Design the face half of a toy robot's head, 200,000 a year. Datum is the head's centre: x left, y up, z forward.

- Rear half: meets it at z 0. Four ST2.2 screws come from behind at (±34.5, 26.5) and (±30.5, −25.5), their joint at z 5.
- Blue visor, 79 mm wide, lies on the face with two 2.4 mm pegs at (±35, 6).
- Two 5 mm LEDs at (±16.5, 5) shine through it, flanges at z 24.5.
- Crown lens: 41.6 mm wide, lies across the seam from z −27 to 19.5. Its 1.3 mm side tabs hook under the head out to x ±24.5, from z −8 to 8, underside about y 33.3. A 100 N push on it must land on the head; its front end is arched at 70 mm radius, underside about y 32.5.
- Ear domes: 44 mm, on the x axis, with 1.4 mm tabs starting at x ±43.2.
- Neck: 38 mm wide, front at z 21.6, with a step below at y −41.7 and a wider flange above from y −39.8. The head mustn't turn.
- The mould opens along z only.

Everything that passes through the head's edge is placed on the seam: crown window, ear holes and neck hole are notches open to z 0. The shell then leaves a two-plate mould without sliding cores. It is white ABS with 1.6 mm walls (1.1 mm in the recesses of brow, visor and mouth, 2.1 mm at cheeks and chin), and the neck hole's flanks lean 3° where the mould halves shut.

At the neck, a 1.6 mm floor sits in the 1.9 mm between step and flange. The rounded square hole stops the head from turning, with no screw.

Under the crown's front end stands an arched lip, 30 mm long and 1.2 mm thick, reaching 2.15 mm into the window. It meets the inside of the wall only at about z 20.5, so 100 N at its edge, 3 mm from there, would mean 100 × 3 / 7.2 mm³ = 42 MPa, about the yield of ABS. But the crown's underside rises behind its end, so it bears at z 19.5, 1 mm from the root: 100 × 1 / 7.2 mm³ = 14 MPa, and the lip holds. Two 1.7 mm shelves stand 0.2 mm under the crown's tabs.

The visor lies in a 0.5 mm recess, and its pegs pass through 2.55 mm holes to be staked inside. Behind it the face is cut away for light, except for 6 mm straps that carry the LED tubes. Grooves behind the ear holes take the domes' tabs. Four 4.8 mm bosses take the screws.

CAD program (build123d, mm):

```python
"""Head front."""

import math
from bisect import bisect
from functools import cache
from itertools import accumulate
from build123d import *

DRAFT, RIB_DRAFT, SHUT_DRAFT = 1.0, 0.5, 3.0  # the last where the halves of a mould shut on each other
WALL = 1.6
RIB = 1.2
STEP = 0.5
PLAY = 0.15
FAR = 45  # beyond the skin of any half shell
FRONT, REAR, OUTER, INNER = 1, -1, 1, -1
PILOT_D = 1.8
BOSS_D = 4.8
PEG_HOLE_D = 2.55
PEG_PAD_D = 5.6
HEAD_AT = (0, 3, 158)
BROW = {FRONT: [(21, 23.5, 6), (31, 33, 10), (32, 46)], REAR: [(20, 13.5, 16), (31, 32, 20), (32, 46)]}
FIELD = {FRONT: [(33, -34, 3), (26.5, -17, 20), (25.5, -4), (31, 20.5), (41.5, 29.5, 3), (41.5, 47)],
         REAR: [(36, -31.5, 9), (44, -6, 30), (44, 18, 20), (41.5, 30), (41.5, 47)]}
CHIN = [(17.5, -32, 2), (24, -27, 3), (19.5, -7)]
MOUTH = [(17.8, -22.6, 1), (19.8, -16.5, 1)]
VISOR = [(22, -10.6, 85), (39.4, -4.2, 1), (39.3, 8, 50), (38.2, 19, 1), (26.9, 25.6, 0.6), (21.4, 18.5, 0.6)]
VISOR_WINDOW = [(18, -7.5, 40), (31, -4, 1), (31, 17, 1), (27.5, 20.5, 1), (23, 15.5, 1)]
VISOR_PEG, VISOR_PAD_Z = (35, 6), 25
EYE, EYE_STRAP_W, EYE_SOCKET_Z = (16.5, 5), 6, 25.5
CROWN_W, CROWN_FRONT, CROWN_REAR, CROWN_R = 41.6, 19.5, 27, 3
CROWN_TAB_L, CROWN_TAB_X, CROWN_TAB_T = 16, 24.5, 1.3
CROWN_SEAT_L, CROWN_SEAT_W = 30, 2  # the lip under each end of the crown
CROWN_SEAT_R, CROWN_SEAT_TOP = 70, {FRONT: 32.5, REAR: 26.6}  # its arch
EAR_D = 44
EAR_TIP_X = 57.3
EAR_TAB_X = 43.2
EAR_TAB_T = 1.4
EAR_TAB_W = 11
EAR_KEY_Y = 21.6
SHELF_T = 1.7  # the ribs that take a push on crown and ears
HEAD_SCREWS, HEAD_JOINT_Z = [(34.5, 26.5), (30.5, -25.5)], 5
NECK = (19, 18.6, 14)
SKIRT = (23.3, 22.8, 18)
NECK_BASE_TOP = 116.3
SKIRT_GATE_W, SKIRT_GATE_H, SKIRT_GATE_IN = 3.6, 1, 0.7  # the land of each head half's gate, under the skirt's overhang
WRIST_Y = -29.5
SOLE_Y = 1
HEAD_ROWS = [(0, -39.5, 40.3, 36, 37, 1), (20, -37.6, 38.4, 35, 35, 1), (35, -33.2, 33.6, 31.3, 30.2, 0.9), (43, -28.2, 28.6, 26.7, 25.6, 0.6), (48, -23.3, 23.3, 22.8, 22.8, 0.1)]
FORMS = {
    "head": dict(along="X", shut=True, full={FRONT: (2.7, 2.5, 2.2, 2.2), REAR: (2.5, 2.4, 2.5, 2.4)},
                 rows=[(-x, *rest) for x, *rest in HEAD_ROWS[:0:-1]] + HEAD_ROWS),
    "torso": dict(along="Y", shut=True, full={FRONT: (3.0, 2.8) * 2, REAR: (4.3, 1.8) * 2},
                  rows=[(42, -7, 7, 6, 7, 0.3), (44, -17, 17, 14.5, 16.5, 0.5), (48.5, -26, 26, 23, 24.3, 0.7), (57, -33.5, 33.5, 29.9, 30.8, 0.95), (68, -38, 38, 32.2, 34.2, 1),
                        (80, -39.5, 39.5, 32.6, 34.9, 1), (94, -38.2, 38.2, 31.8, 32.6, 1), (105, -35, 35, 29, 28.6, 1), (111, -32, 32, 25.3, 25, 1), (113.5, -29, 29, 22.3, 22.3, 1)]),
    "arm": dict(along="Y", shut=True, full={FRONT: (2.7, 2.7) * 2, REAR: (2.7, 2.7) * 2},
                rows=[(WRIST_Y, 5.5, 26.6, 10, 10, 1), (-25.5, 3.8, 27.8, 11.1, 11.1, 1), (-19.5, 2.7, 28.1, 11.6, 11.6, 1), (-13.5, 2.5, 26.8, 11.2, 11.2, 0.8),
                      (-9, 2.4, 23.6, 10.2, 10.2, 0.5), (-5, 2.3, 20.4, 9.2, 9.2, 0.2), (1, 2.2, 17.4, 7.8, 7.8, 0), (6.5, 3.5, 11, 4.6, 4.6, 0)]),
    "shoe": dict(along="Y", shut=True, full={OUTER: (5, 2.4, 5.5, 2.6), INNER: (5, 2.4, 5.5, 2.6)},
                 rows=[(SOLE_Y, -40, 39, 18.8, 18.8, 1), (13, -39.5, 38.5, 18.3, 18.3, 1), (19.5, -35.5, 36.8, 17.3, 17.3, 0.9), (26, -27, 29.5, 14.2, 14.2, 0.7), (29.5, -19.5, 21, 9, 9, 0.5)]),
    "leg": dict(along="Y", shut=False, full={OUTER: (3.4, 2.6, 3.6, 2.35), INNER: (3.4, 2.6) * 2},
                rows=[(4, -34, 38, 21.2, 21.2, 1), (18, -31.5, 35.5, 20.8, 20.8, 1), (32, -25, 29, 18, 17.8, 1), (42, -20, 22.5, 13.5, 12.8, 1), (54, -14, 15, 8, 6.5, 1)]),
}


def slope(degrees):
    return math.tan(math.radians(degrees))


def polar(radius, degrees, at=(0, 0)):
    return at[0] + radius * math.cos(math.radians(degrees)), at[1] + radius * math.sin(math.radians(degrees))


def box(x0, x1, y0, y1, r=0):
    return [(x0, y0, r), (x1, y0, r), (x1, y1, r), (x0, y1, r)]


def pad(at, w, h, r=0):
    return box(at[0] - w / 2, at[0] + w / 2, at[1] - h / 2, at[1] + h / 2, r)


def flipped(corners):
    return [(-x, *rest) for x, *rest in corners]


def whole(half):
    """A symmetric outline from its half on +X."""
    return half + flipped(half)[::-1]


def twins(places):
    return [(way * x, y) for x, y in places for way in (1, -1)]


def contour(corners, grow=0.0, z=0.0):
    """An outline as a wire at the height z, moved outward by grow."""
    points = [Vector(c[0], c[1], z) for c in corners]
    sense = math.copysign(1, sum(a.cross(b).Z for a, b in zip(points, points[1:] + points[:1])))
    turns = []
    for k, point in enumerate(points):
        a, b = (point - points[k - 1]).normalized(), (points[(k + 1) % len(points)] - point).normalized()
        bend, inward = math.atan2(a.cross(b).Z, a.dot(b)), (b - a).normalized()
        convex = math.copysign(1, bend) * sense
        point -= inward * (convex * grow / math.cos(bend / 2))
        if radius := sum(corners[k][2:]):
            radius = max(radius + convex * grow, 0.2)
            reach = radius * math.tan(abs(bend) / 2)
            turns.append((point - a * reach, point + inward * (radius / math.cos(bend / 2) - radius), point + b * reach))
        else:
            turns.append((point,))
    edges = []
    for turn, following in zip(turns, turns[1:] + turns[:1]):
        if len(turn) > 1:
            edges.append(Edge.make_three_point_arc(*turn))
        edges.append(Edge.make_line(turn[-1], following[0]))
    return Wire(edges)


def prism(corners, z0, z1, draft=RIB_DRAFT, grow=0.0):
    """An outline drawn from z0 to z1. It narrows by the draft, or widens if that is negative."""
    if not draft:
        return Solid.extrude(Face(contour(corners, grow, z0)), (0, 0, z1 - z0))
    return Solid.make_loft([contour(corners, grow, z0), contour(corners, grow - abs(z1 - z0) * slope(draft), z1)], ruled=True)


def pin(at, d, z0, z1, draft=RIB_DRAFT):
    """A round pin of the diameter d at z0, drafted like a prism."""
    plane, length = Plane((*at, z0), x_dir=(0.6, 0.8, 0), z_dir=(0, 0, z1 - z0)), abs(z1 - z0)
    return Solid.make_cone(d / 2, d / 2 - length * slope(draft), length, plane) if draft else Solid.make_cylinder(d / 2, length, plane)


def arch(half, depth, r, y0, y1, side, x=0.0, past=1.0, draft=RIB_DRAFT):
    """A drafted block that stands on the parting and is rounded about Y."""
    block = prism(box(x - half, x + half, y0, y1), -side * past, side * depth, draft)
    return block.fillet(r, block.edges().filter_by(Axis.Y).sort_by(Axis.Z, reverse=side > 0)[:2])


def archway(half, depth, r, y0, y1, side, past=4.0):
    """A hole for the neck that is open to the parting. Its flanks lean, and come in to half where its corners begin"""
    flare = (depth - r + past) * (slope(SHUT_DRAFT) - slope(RIB_DRAFT))
    return arch(half + flare, depth, r, y0, y1, side, past=past, draft=SHUT_DRAFT)


def spun(points, at=(0, 0)):
    """A solid of revolution about Z from corners (radius, z, rounding)."""
    return Pos(*at) * Rot(0, 0, 127) * Solid.revolve(Plane.XZ * Face(contour(points)), 360, Axis.Z)


def beyond(side, start=0.0, depth=12.0):
    """The room on the other side of the parting."""
    return prism(pad((0, 40), 140 + depth, 190 + depth), -side * start, -side * depth, 0)


def between(rows, k, t):
    """The row at the share t of the way from row k to the next, on curves that pass through all rows and never overshoot."""
    steps = [math.hypot(b[0] - a[0], max(abs(v - u) for u, v in zip(a[1:5], b[1:5]))) for a, b in zip(rows, rows[1:])]
    rates = [[(v - u) / h for u, v in zip(a, b)] for a, b, h in zip(rows, rows[1:], steps)]
    slopes = [rates[0], *([2 * p * q / (p + q) if p * q > 0 else 0 for p, q in zip(a, b)] for a, b in zip(rates, rates[1:])), rates[-1]]
    return [(1 + 2 * t) * (1 - t) ** 2 * a + t * (1 - t) ** 2 * steps[k] * p + t * t * (3 - 2 * t) * b + t * t * (t - 1) * steps[k] * q
            for a, b, p, q in zip(rows[k], rows[k + 1], slopes[k], slopes[k + 1])]


def blend(rows, keys, key):
    """The row at a key, on the straight line between its neighbours."""
    k = min(max(bisect(keys, key) - 1, 0), len(rows) - 2)
    return [u + (v - u) * (key - keys[k]) / (keys[k + 1] - keys[k]) for u, v in zip(rows[k], rows[k + 1])]


@cache
def fine_rows(name, inset):
    """Close rows of a form, drawn in by inset square to its skin, and their places."""
    given = FORMS[name]["rows"]
    rows = [between(given, k, i / 16) for k in range(len(given) - 1) for i in range(16)] + [given[-1]]
    places, pick = [row[0] for row in rows], min if inset > 0 else max
    end = inset if FORMS[name]["shut"] else -inset
    moved = [t + end * (1 - 2 * (t - places[0]) / (places[-1] - places[0])) for t in places]

    def drawn_in(t):
        ball = [(blend(rows, places, t + along), across) for across, along in (polar(inset, a) for a in range(-90, 91, 5))]
        return [t, *(way * pick(way * row[i] - across for row, across in ball) for i, way in ((1, -1), (2, 1), (3, 1), (4, 1))), blend(rows, places, t)[5]]

    return [drawn_in(t) for t in moved], moved


def section(name, side, inset, t):
    """A form at the place t: its middle, half width, depth, reach past the parting, tilt for draft, and powers."""
    rows, places = fine_rows(name, inset)
    _, low, high, *depths, share = blend(rows, places, t)
    tilt = slope(DRAFT) * (1 - 2 * (t - places[0]) / (places[-1] - places[0]))
    return (high + low) / 2, (high - low) / 2, depths[side > 0], 0.6 + 0.1 * inset, tilt, [2 + (n - 2) * share for n in FORMS[name]["full"][side]]


@cache
def skin(name, side, inset=0.0, count=15):
    """The smooth half body of a form on one side of its parting, drawn in by inset, with draft all round."""
    rows, _ = fine_rows(name, inset)
    run = [0, *accumulate(math.hypot(b[0] - a[0], max(abs(v - u) for u, v in zip(a[1:5], b[1:5]))) for a, b in zip(rows, rows[1:]))]
    vector = (lambda t, u, v: Vector(t, u, side * v)) if FORMS[name]["along"] == "X" else (lambda t, u, v: Vector(u, t, side * v))
    wires = []
    for t in (blend(rows, run, run[-1] * k / (count - 1))[0] for k in range(count)):
        middle, half, deep, past, tilt, powers = section(name, side, inset, t)
        curve = []
        for k in range(241):
            c, s = polar(-1, -180 * k / 240)
            p, q = powers[:2] if c < 0 else powers[2:]
            v = (deep + past) * (s if 0 < k < 240 else 0) ** (2 / q) - past
            curve.append((middle + (half - slope(DRAFT) * v) * math.copysign(abs(c) ** (2 / p), c), v))
        lengths = [0, *accumulate(map(math.dist, curve, curve[1:]))]
        points = [vector(t + tilt * v, u, v) for u, v in (blend(curve, lengths, lengths[-1] * k / 12) for k in range(13))]
        ways = [vector(tilt * way, slope(2 * DRAFT), way).normalized() * (lengths[-1] / 12) for way in (1, -1)]
        wires.append(Wire([Edge.make_spline(points, ways, parameters=list(range(13)), scale=False), Edge.make_line(points[-1], points[0])]))
    return Solid.make_loft(wires)


def depth(name, side, inset, x, y):
    """The Z of a form's skin over (x, y)."""
    t, u = (x, y) if FORMS[name]["along"] == "X" else (y, x)
    v = tilt = 0
    for _ in range(4):
        middle, half, deep, past, tilt, powers = section(name, side, inset, t - tilt * v)
        p, q = powers[:2] if u < middle else powers[2:]
        v = (deep + past) * max(1 - abs((u - middle) / (half - slope(DRAFT) * v)) ** p, 0) ** (1 / q) - past
    return side * v


def crest(inset, x, z):
    """The Y of the top of the head over (x, z)."""
    side, v = FRONT if z > 0 else REAR, abs(z)
    tilt = section("head", side, inset, x)[4]
    middle, half, deep, past, _, (_, _, p, q) = section("head", side, inset, x - tilt * v)
    return middle + (half - slope(DRAFT) * v) * (1 - ((v + past) / (deep + past)) ** q) ** (1 / p)


def draped(name, side, inset, outline, least):
    """A flat outline laid on a form; past the form's edge it runs on at the height least."""
    edges = []
    for edge in outline.order_edges():
        count = math.ceil(edge.length / 3) + 1
        points = [edge @ (k / count) for k in range(count + 1)]
        heights = [side * math.hypot(max(side * depth(name, side, inset, p.X, p.Y), 0), least) for p in points]
        edges.append(Edge.make_spline([(p.X, p.Y, z) for p, z in zip(points, heights)], parameters=[k / count for k in range(count + 1)]))
    return Wire(edges)


def flanked(name, side, corners, low, high):
    """A prism for a step in a form from the inset low, outside the outline, to high, inside it. Its flank slopes there."""
    run = math.copysign(abs(high - low) / 2 + 0.45, low - high)
    inner, outer = max(low, high) + 0.55, min(low, high) - 0.35
    wires = [contour(corners, 1.4 * run, -3 * side), draped(name, side, inner, contour(corners, run), 2.5),
             draped(name, side, outer, contour(corners, -run), 3.5), contour(corners, -1.6 * run, side * FAR)]
    return Solid.make_loft(wires, ruled=True)


def sunk(name, side, deep, *tools):
    """What a form loses where it is recessed within the tools."""
    return Part(list(tools)) - skin(name, side, deep)


def hollow(room, side, features):
    """The inside of a half shell and all beyond its parting, less its bosses and ribs."""
    return room + beyond(side) - features


def pilot(at, z, side):
    """The cored hole for a tapping screw that enters at z."""
    return spun([(0, z), (PILOT_D / 2 + 0.3, z), (PILOT_D / 2 + 0.03, z + side * 0.3), (PILOT_D / 2 - FAR * slope(RIB_DRAFT), z + side * FAR), (0, z + side * FAR)], at)


def boss(at, z, side):
    """A boss from z to the wall on that side, cored to the wall."""
    return pin(at, BOSS_D, z, z + side * (FAR - 1), -RIB_DRAFT) - pilot(at, z, side)


def lamp_socket(at, d, z):
    """The tube that holds an LED behind a lens, and its bore."""
    return pin(at, d + 2 * RIB, z, FAR, -RIB_DRAFT), spun([(0, z - 1), (d / 2 + 0.2, z - 1), (d / 2 + 0.2, z), (d / 2 + 0.08, z + 0.5), (d / 2 + 0.08, z + 3), (d / 2 + 0.33, FAR), (0, FAR)], at)


CROWN_TAB_TOP = round(crest(WALL, CROWN_TAB_X, CROWN_TAB_L / 2) - 0.1, 2)
SKIRT_Y = NECK_BASE_TOP + 0.1 - HEAD_AT[2]


def skirt(side, size, y0, y1, grow=0.0, past=1.0):
    half, deep, r = size
    return arch(half + grow, deep + grow + side * HEAD_AT[1], r + grow, y0, y1, side, past=past)


def skirt_gate(side):
    """The middle of the gate's land, which is trimmed level with the skirt's lowest edge."""
    return 0, SKIRT_Y, side * (SKIRT[1] + side * HEAD_AT[1] - SKIRT_GATE_IN)


def crown_seat(side):
    """The lip that takes a push on an end of the crown. It is arched like that edge, and level along the pull, so that the crown slides in."""
    top, z = CROWN_SEAT_TOP[side], side * ((CROWN_FRONT if side == FRONT else CROWN_REAR) - CROWN_SEAT_W)
    centre = (0, top - CROWN_SEAT_R)
    ring = pin(centre, 2 * CROWN_SEAT_R, z, side * FAR, -RIB_DRAFT) - pin(centre, 2 * (CROWN_SEAT_R - RIB), z, side * FAR)
    return ring & prism(pad((0, top), CROWN_SEAT_L, CROWN_SEAT_L), z, side * FAR, -RIB_DRAFT)


def head_openings(side):
    """Crown window, neck hole and ear holes: notches that are open to the parting."""
    window = whole([(CROWN_W / 2, -CROWN_FRONT, CROWN_R), (CROWN_W / 2 + CROWN_REAR * slope(RIB_DRAFT), 0), (CROWN_W / 2, CROWN_REAR, CROWN_R - 0.3)])
    crown = Plane.XZ.reverse() * prism(window, 22, FAR, 0, PLAY) - crown_seat(side)
    ears = [Rot(0, way * 90, 0) * pin((0, 0), EAR_D + 2 * PLAY, EAR_TAB_X + 1, EAR_TIP_X, 0) for way in (1, -1)]
    half, deep, r = (size + 0.2 for size in NECK)
    return [crown, archway(half, deep + side * HEAD_AT[1], r, SKIRT_Y - 2, SKIRT_Y + 5, side), *ears]


def head_body(side):
    """A half of the head with its cheeks, brow and neck skirt, before it is hollowed."""
    field, recesses = flanked("head", side, whole(FIELD[side]), -STEP, 0), [flanked("head", side, whole(BROW[side]), 0, STEP)]
    if side == FRONT:
        field -= flanked("head", side, whole(CHIN), 0, -STEP)
        recesses += [prism(whole(VISOR), 10, FAR + 1, 0, PLAY + 0.05), flanked("head", side, whole(MOUTH), -STEP, STEP)]
    with BuildPart() as body:
        add(skin("head", side, -STEP))
        add(sunk("head", side, 0, field), mode=Mode.SUBTRACT)
        add(sunk("head", side, STEP, *recesses), mode=Mode.SUBTRACT)
        add([skirt(side, SKIRT, SKIRT_Y, SKIRT_Y + 12), beyond(side, 0.3, 9)])
        with Locations(skirt_gate(side)):
            Box(SKIRT_GATE_W, WALL / 2, SKIRT_GATE_H, align=(Align.CENTER, Align.MIN, Align.CENTER))
    return body.part


def head_room(side, features):
    """The inside of a half of the head, with the grooves and keys for the ears' tabs, the shelves for the crown's and the lip under its end."""
    shelf_y, rib_x = CROWN_TAB_TOP - CROWN_TAB_T - 0.2, EAR_TAB_X - PLAY
    ribs = [box(CROWN_W / 2 + 0.8, 38, shelf_y - SHELF_T, shelf_y), box(EAR_TAB_X + EAR_TAB_T + PLAY, 56, -32, 32)]
    ribs += [box(rib_x - SHELF_T, rib_x, way * 19.5, way * 34) for way in (1, -1)]
    ribs = [prism(corners, 0, side * FAR, -RIB_DRAFT) for rib in ribs for corners in (rib, flipped(rib))]
    keys = [box(rib_x - 0.5, EAR_TAB_X + EAR_TAB_T + 0.7, way * EAR_KEY_Y, way * (EAR_KEY_Y + RIB)) for way in (1, -1)]
    ribs += [prism(corners, side * (EAR_TAB_W / 2 + PLAY), side * FAR, -RIB_DRAFT) for key in keys for corners in (key, flipped(key))]
    return hollow(skin("head", side, WALL) + skirt(side, SKIRT, SKIRT_Y + WALL, SKIRT_Y + 14, -WALL, 2), side, [*ribs, crown_seat(side), *features])


sockets, bores = zip(*(lamp_socket(at, 5, EYE_SOCKET_Z) for at in twins([EYE])))
straps = [prism(pad(at, EYE_STRAP_W, 50), 20, FAR + 2, 0) + pin(at, 5 + 2 * RIB + 1, 20, FAR + 2, 0) for at in twins([EYE])]
inside = [*(boss(at, HEAD_JOINT_Z, FRONT) for at in twins(HEAD_SCREWS)), *sockets, *(pin(at, PEG_PAD_D, VISOR_PAD_Z, FAR, -DRAFT) for at in twins([VISOR_PEG]))]
with BuildPart() as shell:
    add(head_body(FRONT))
    add(head_room(FRONT, inside), mode=Mode.SUBTRACT)
    add(head_openings(FRONT), mode=Mode.SUBTRACT)
    add(prism(whole(VISOR_WINDOW), 22, FAR, 0) - straps, mode=Mode.SUBTRACT)
    add([*bores, *(pin(at, PEG_HOLE_D, 20, FAR, 0) for at in twins([VISOR_PEG]))], mode=Mode.SUBTRACT)

result = shell.part
```
